The walking drive of a toy robot lacks its last intermediate gear. It turns freely on a fixed 2 mm steel pin between two bosses 7.6 mm apart. Measure along the pin from the left boss's face.

It is driven by a 10-tooth pinion, 11.5 mm away, whose teeth cover everything from the left boss to 4.65 mm. It drives a 38-tooth wheel, 14.25 mm away, which lies from 3.85 to 7.25 mm and can lift 0.8 mm to the left when its clutch slips. That wheel is 9.85 mm in outer radius.

Both mates are acetal, module 0.5, with 20 degree teeth. The pinion's profile is shifted by +0.3 and the wheel's by −0.3. The clutch slips at 0.08 N m on the wheel, which turns at 71 rpm. Grease at assembly only. Volume: 100,000 a year.

The centre distances settle the teeth: 2 × 11.5 / 0.5 − 10 = 36 for the driven wheel and 2 × 14.25 / 0.5 − 38 = 19 for the pinion. Opposite profile shifts, −0.3 and +0.3, keep those distances.

The wheel must not touch the 38-tooth wheel, which comes as far left as 3.05 mm. So it sits at the left end and is 2.3 mm thick, ending at 2.45 mm. The pinion fills the rest, so its mate stays fully in mesh as it lifts. In all the gear is 7.3 mm long, with 0.15 mm of play at each end.

At the clutch's limit it carries 0.08 × 19 / 38 = 0.04 N m, or 0.04 / 0.00475 = 8.4 N on a pinion tooth. Moulded nylon serves for that, and it runs better on acetal than acetal would.

The bore is 2.15 mm. A ring 0.8 mm deep in the wheel's outer face evens out the wall and sinks the marks of three gates, which keep the wheel round.

The part in CadQuery (millimetres):

```python
"""Leg gear. z = 0 is the wheel's outer face, 0.15 from the left boss's face, and z runs to the right."""

import math
import cadquery as cq


def polar(origin, radius, angle):
    return origin[0] + radius * math.cos(math.radians(angle)), origin[1] + radius * math.sin(math.radians(angle))


MODULE, SHIFT, BACKLASH = 0.5, 0.3, 0.1
WHEEL_TEETH = 36
LEG_PINION_TEETH = 19
PIN_D = 2
PLAY = 0.15
WHEEL_T = 2.3
LEG_GEAR_L = 7.3
WEB_RECESS = 0.8
BORE_LEAD = 0.3


def turned(profile):
    """A body of revolution about the z axis, from a profile of (radius, height)."""
    return cq.Workplane("XZ").polyline(profile).close().revolve(360, (0, 0), (0, 1))


def toothed(teeth, shift, low, high):
    """A spur gear with 20 degree involute flanks and a tooth on +x."""
    pitch, angle = MODULE * teeth / 2, math.radians(20)
    base, root, tip = pitch * math.cos(angle), pitch - MODULE * (1.25 - shift), pitch + MODULE * (1 + shift - 0.1 * (shift > 0))

    def involute(r):
        a = math.acos(min(base / r, 1))
        return math.tan(a) - a

    def half(r):
        return math.degrees((MODULE * (math.pi / 2 + 2 * shift * math.tan(angle)) - BACKLASH / 2) / (2 * pitch) + involute(pitch) - involute(r))

    def at(r, way, k):
        return polar((0, 0), r, 360 * k / teeth + way * half(r))

    start = max(base, root)
    middle = (start + tip) / 2
    outline = cq.Workplane("XY", origin=(0, 0, low)).moveTo(*at(root, -1, 0))
    for k in range(teeth):
        if start > root:
            outline = outline.lineTo(*at(start, -1, k))
        outline = (
            outline.threePointArc(at(middle, -1, k), at(tip, -1, k))
            .lineTo(*at(tip, 1, k))
            .threePointArc(at(middle, 1, k), at(start, 1, k))
        )
        if start > root:
            outline = outline.lineTo(*at(root, 1, k))
        if k < teeth - 1:
            outline = outline.lineTo(*at(root, -1, k + 1))
    return outline.close().extrude(high - low)


def web_recess(outer, face, depth):
    """A ring cored out of a wheel's face, which keeps its wall even and sinks the gates' scars; the depth is negative in an upper face."""
    return turned([(3.6, face - depth), (3.9, face + depth), (outer - 0.3, face + depth), (outer, face - depth)])


def bore(d, low, high):
    """A hole along z, with a lead-in at each end."""
    r = d / 2
    return turned([
        (0, low),
        (r + BORE_LEAD, low),
        (r, low + BORE_LEAD),
        (r, high - BORE_LEAD),
        (r + BORE_LEAD, high),
        (0, high),
    ])


teeth = LEG_PINION_TEETH
length = LEG_GEAR_L

result = (
    toothed(WHEEL_TEETH, -SHIFT, 0, WHEEL_T)
    .union(toothed(teeth, SHIFT, WHEEL_T, length))
    .cut(bore(PIN_D + PLAY, 0, length))
    .cut(web_recess(7, 0, WEB_RECESS))
)
```
